- Joins a prosthetic hand to its forearm socket, at the adult wrist size of 50 mm.
- Datum: the socket's joint face, x = 0, on the wrist's axis. Angles run from y toward z.
- Socket side: a 65 mm disc with a 43.7 mm spigot, 2.5 long, and five 2 mm screws on a 57 mm circle, the first at -90°.
- Hand side: a steel plate at x = 42, with a 24 mm bore and four M3 threads on a 34 mm circle at 15°, 105°, 195° and 285°.
- Four countersunk M3 heads, 6.7 mm across, lie in that plate 26.9 mm from the axis, at 135°, 165°, 315° and 345°. They must back out by 4 mm with this part in place, to release the hand.
- Load: 2 kg held 206 mm ahead of the joint face, plus the hand; 4.6 N m in all.
- Worn indoors; a glove's cuff reaches over its hand end.
- Yearly number: 20.

Bending hardly matters here. A tube of 50 mm with a 3 mm wall has a section modulus of 4,900 mm³, so 4.6 N m gives about 1 MPa. The screws decide more. On the 57 mm circle the most loaded of the five carries 2 x 4600 / (5 x 28.5) = 65 N, so they thread into 1.6 mm pilots through a 5 mm flange.

The hand's end has a 5 mm lid, open in the middle, with four clearance holes. Its screws go in through the open socket end before the disc is fitted. A short 23.7 mm spigot centres the lid in the plate's bore, and the 44 mm bore takes the socket's spigot.

The plate's other screw heads overlap the barrel's edge, so I cut four scallops there, 5 mm deep. That exceeds the 4 mm needed to free the hand.

Sintered PA12 is light, forms all of this in one piece, and needs no tool for 20 a year.

CAD program (CadQuery, mm):

```python
"""Wrist barrel. Along X, from the flange's joint."""

import math
import cadquery as cq

PALM_FROM_FLANGE = 70
WRIST_Z = 8
SOCKET_ROLL = -60
PILOT = 1.6
CLEAR_3 = 3.4
SINK_3 = 6.72
LEAD_IN = 0.3
BLOCK_L = 12
WRIST_POSTS = [(y, WRIST_Z + z) for y in (26, -26) for z in (7, -7)]
WRIST_POST_L = 13
PLATE_T, PLATE_BORE, BARREL_PCD = 3, 24, 34
BARREL_D, BARREL_WALL, BARREL_LID = 50, 3, 5  # adult prosthetic wrist, 50 mm
PLATE_X = -BLOCK_L - WRIST_POST_L
BARREL_L = PALM_FROM_FLANGE + PLATE_X - PLATE_T
FLANGE_D, FLANGE_T, FLANGE_PCD, FLANGE_SCREWS = 65, 5, 57, 5


def polar(r, angle):
    return r * math.cos(math.radians(angle)), r * math.sin(math.radians(angle))


PLATE_EARS = [(z - WRIST_Z, y) for y, z in WRIST_POSTS]
BARREL_SCREWS = [polar(BARREL_PCD / 2, 45 + 90 * k) for k in range(4)]
FLANGE_HOLES = [polar(FLANGE_PCD / 2, -90 + 360 * k / FLANGE_SCREWS) for k in range(FLANGE_SCREWS)]

r, bore, spigot = BARREL_D / 2, BARREL_D / 2 - BARREL_WALL, PLATE_BORE / 2 - 0.15
barrel = (
    cq.Workplane("XY")
    .polyline([
        (0, bore + 0.5), (0.5, bore), (BARREL_L - BARREL_LID, bore), (BARREL_L - BARREL_LID, spigot - 1.5), (BARREL_L + 2, spigot - 1.5),
        (BARREL_L + 2, spigot - 0.5), (BARREL_L + 1.5, spigot), (BARREL_L, spigot), (BARREL_L, r), (FLANGE_T, r), (FLANGE_T, FLANGE_D / 2 - 0.6),
        (FLANGE_T - 0.6, FLANGE_D / 2), (LEAD_IN, FLANGE_D / 2), (0, FLANGE_D / 2 - LEAD_IN),
    ])
    .close()
    .revolve(360, (0, 0, 0), (1, 0, 0))
)

flange_holes = cq.Workplane("YZ").pushPoints(FLANGE_HOLES).circle(PILOT / 2).extrude(BARREL_L)
rolled = cq.Workplane("YZ").transformed(rotate=(0, 0, -SOCKET_ROLL))
barrel_holes = rolled.pushPoints(BARREL_SCREWS).circle(CLEAR_3 / 2).extrude(BARREL_L)
# room to back out the posts' screws, so the hand comes off the wrist
ear_notches = (
    rolled.workplane(offset=BARREL_L)
    .pushPoints(PLATE_EARS)
    .circle(SINK_3 / 2 + LEAD_IN)
    .extrude(-BARREL_LID)
)

result = barrel.cut(flange_holes).cut(barrel_holes).cut(ear_notches)
```
